- Closes the top of the hood over a wire saw's feed drive, and takes the eye by which the whole hood is craned on and off.
- Datum: the middle of the hood's plan, at the upper edge of its walls.
- Walls: 2 mm steel sheet, forming a box 510 mm wide and 740 mm deep outside. Their upper edges are level and have no flange. The part stays on them for good.
- Lifting eye: M10, at the datum, screwed into a nut under the part. This is a hexagon weld nut DIN 929 M10, 17 mm across flats; its centring collar, 12.5 mm in diameter, stands in the part's hole.
- Room: the feed motor below reaches up to 13 mm under the datum.
- Load: the hood weighs about 35 kg and hangs from the one eye, so 340 N pull upward in the middle.
- Environment: indoors, above the coolant's splash zone; visible from outside.
- 40 a year.

The walls already make a closed box, so a flat lid is enough. It is laser cut from 2 mm DC01, the same thickness as the walls, which suits welding sheet to sheet. No bending is needed, and at 40 a year no tool either. It is powder coated together with the hood after welding.

- **Outline:** 510 × 740 mm, flush with the outside of the walls. It rests on their edges all round, and the seam is open to the torch from outside. The corners have a 2 mm radius.
- **Hole:** 12.6 mm, in the middle, for the collar of the M10 eye's nut. The hood then hangs nearly level. The nut sits underneath, so the eye's pull presses it against the sheet and does not load its weld. The usual 11 mm for an M10 would clear the eye but be 1.5 mm too small for the nut's collar, and the nut would not lie against the sheet. At 12.6 mm the nut's flats still bear on 2.2 mm of sheet.
- **To be tested:** 340 N in the middle of a flat 2 mm sheet will bow it by some millimetres. The first lift must show that it springs back.

CAD program (CadQuery, mm):

```python
"""Hood top."""

import cadquery as cq

SHEET = 2
HEAD_Y = 400
HOOD_X = 255
HOOD_FRONT = -340

NUT_HOLE_D = 12.6  # takes the 12.5 collar of the weld nut M10
HOOD_HALF = (HEAD_Y - HOOD_FRONT) / 2

result = (
    cq.Workplane("XY")
    .rect(2 * HOOD_X, 2 * HOOD_HALF)
    .extrude(SHEET)
    .edges("|Z")
    .fillet(SHEET)
    .faces(">Z")
    .workplane(origin=(0, 0, SHEET))
    .hole(NUT_HOLE_D)
)
```
